For the right outer wing panel of a survey drone we need the covering of the underside. Datum: the panel's root on the chord plane; x toward the tip, y forward, in mm.

The section is NACA 3412. The nose runs from y 83 at the root to y 46 at x 660, and the trailing edge from y -115 to y -56. The upper covering meets this part on the chord plane. Rigid foam cores fill most of the space between them. A root rib's flange ends at x 1.8, and the wing tip starts at x 640.

An aileron hinges on a line from (93, -60) to (405, -50), with a round nose of 6.0 radius inboard and 3.9 outboard. A servo is serviced from below through a flush cover of 61 x 51. Measured from the hinge's inboard end, the cover is centred 132 along the hinge and 36 ahead of it.

Air load averages about 600 Pa at 3 g. Weather runs from -10 °C to hot sun. Output is 300 a year.

Because foam backs the surface, this part only has to hold the aerofoil's shape and resist dents. ABS 0.45 mm thick, vacuum-formed in a female tool, is enough and leaves the smooth side outward. It weighs about 0.082 m² x 0.45 mm x 1,050 kg/m³ = 39 g.

It is trimmed 0.08 mm below the chord plane, which leaves room for glue against the upper covering. The form has no undercut from there, so it lifts straight out of the tool. The skin runs from x 2 to x 640, just clear of the root flange and up to the tip.

Two openings are routed. The aileron's bay is 1 mm longer than the aileron at each end, and its front edge stays at least 1.6 mm clear of the round nose, so the surface can swing. The servo's window is 62 x 52 mm, which gives its cover 0.5 mm all round. The inner edges are scraped to clear the router's burr, and white paint keeps the skin cooler in the sun.

CAD program (CadQuery, mm):

```python
"""Right lower skin."""

import math
import cadquery as cq

WING_WALL = 0.45
SEAM = 0.16
ROUTED_R, BURR_W, BURR_DEEP = 1.6, 0.6, 0.25  # corners of routed openings; their inner edge is scraped
CAMBER, CAMBER_AT, WING_THICK, EDGE_HALF = 0.03, 0.4, 0.12, 0.45  # the section
WING_LE = 83
JOINT_TE = -115
OUTER = [(0, WING_LE, JOINT_TE), (660, 46, -56)]
SKIN_FROM, SKIN_TO = 2, 640  # the drooped tip is a piece of its own
AILERON_ROOT, AILERON_END = (93, -60), (405, -50)  # span and y of the hinge's two ends
END_GAP = 1
SERVO_BAY = ((101, 163), (10, 62))
FAR = 1500


def between(rows, at):
    """The row at a place along the span, from the two stations."""
    a, b = rows
    return tuple(u + (v - u) * (at - a[0]) / (b[0] - a[0]) for u, v in zip(a, b))


def thickness(s):
    """NACA four-digit half thickness at the share s of the chord; 1 at its thickest."""
    return 10 * (0.2969 * math.sqrt(s) - 0.126 * s - 0.3516 * s**2 + 0.2843 * s**3 - 0.1036 * s**4)


def mean_line(s):
    return 1 - ((s - CAMBER_AT) / (CAMBER_AT if s < CAMBER_AT else 1 - CAMBER_AT)) ** 2


def foil_at(station, y):
    """Height of the mean line, and half the thickness, at y."""
    chord = station[1] - station[2]
    s = (station[1] - y) / chord
    return CAMBER * chord * mean_line(s), WING_THICK * chord / 2 * thickness(s) + EDGE_HALF * s**3


def foil(station, inset=0):
    """The lower surface of an aerofoil across x, inset from the outside, closed well past the chord plane."""
    x, front, back = station
    chord, nose = front - back, front - 1.1 * inset
    shares = [1 - math.cos(k * math.pi / 24) for k in range(13)]

    def spot(s, face):
        y = nose - s * (nose - back - inset)
        half = (WING_THICK * chord / 2 - inset) * thickness(s) + (EDGE_HALF - inset) * s**3
        return y, CAMBER * chord * mean_line((front - y) / chord) * min(1, 30 * s) + face * half

    points = [spot(s, 1) for s in shares[3:0:-1]] + [spot(s, -1) for s in shares]
    return (
        cq.Workplane("YZ", origin=(x, 0, 0))
        .spline(points, parameters=list(range(len(points))))
        .lineTo(points[-1][0], 15)
        .lineTo(points[0][0], 15)
        .close()
        .val()
    )


def stretch(stations, start, end):
    """The stations from start to end of the span."""
    return [between(stations, start), *(s for s in stations if start < s[0] < end), between(stations, end)]


def outer_form(inset=0, past=0):
    stations = stretch(OUTER, SKIN_FROM - past, SKIN_TO + past)
    return cq.Workplane(obj=cq.Solid.makeLoft([foil(s, inset) for s in stations], True))


def hinge_line(root, end):
    """A frame with x along a hinge and y forward, and the hinge's length."""
    run = cq.Vector(*end) - cq.Vector(*root)
    along = run.normalized()
    forward = cq.Vector(0, 1, 0) - along * along.y
    return cq.Plane(origin=root, xDir=run, normal=run.cross(forward)), run.Length


AILERON_HINGE, AILERON_LONG = hinge_line(
    *((x, y, foil_at(between(OUTER, x), y)[0]) for x, y in (AILERON_ROOT, AILERON_END))
)


def by_hinge(x, y):
    """The panel's x and y of a point that is measured from the aileron's hinge."""
    return AILERON_HINGE.toWorldCoords((x, y, 0)).toTuple()[:2]


def prism(outline, r):
    """An upright prism with rounded corners."""
    return (
        cq.Workplane("XY", origin=(0, 0, -60))
        .polyline([by_hinge(x, y) for x, y in outline])
        .close()
        .extrude(120)
        .edges("|Z")
        .fillet(r)
    )


def grown(outline, r, by):
    """An upright opening made wider all round."""
    return (
        cq.Workplane("XY", origin=(0, 0, -60))
        .polyline([by_hinge(x, y) for x, y in outline])
        .close()
        .offset2D(by, "intersection")
        .extrude(120)
        .edges("|Z")
        .fillet(r + by)
    )


def edge(r):
    # 0.7 clear of the aileron's nose at a height of r - 1.6 from the hinge; the skin lies further out, and clears it by at least 1.6
    return math.sqrt((r + 0.7) ** 2 - (r - 1.6) ** 2)


r0, r1 = (foil_at(between(OUTER, x), y)[1] for x, y in (AILERON_ROOT, AILERON_END))
x0, x1 = -END_GAP, AILERON_LONG + END_GAP
aileron = [(x0, -60), (x1, -50), (x1, edge(r1)), (x0, edge(r0))]
(sx0, sx1), (sy0, sy1) = SERVO_BAY
servo_window = [(sx0, sy0), (sx1, sy0), (sx1, sy1), (sx0, sy1)]
openings = [(aileron, ROUTED_R), (servo_window, 3)]

# A formed skin: the outside less the room inside, trimmed and routed.
lower_half = cq.Workplane("XY", origin=(0, 0, -SEAM / 2 - FAR)).box(
    2 * FAR, 2 * FAR, FAR, centered=(True, True, False)
)
result = outer_form().cut(outer_form(WING_WALL, 5)).intersect(lower_half)
for outline, r in openings:
    result = result.cut(prism(outline, r))

scraped = outer_form(WING_WALL - BURR_DEEP, 5)
for outline, r in openings:
    result = result.cut(scraped.intersect(grown(outline, r, BURR_W)))
```
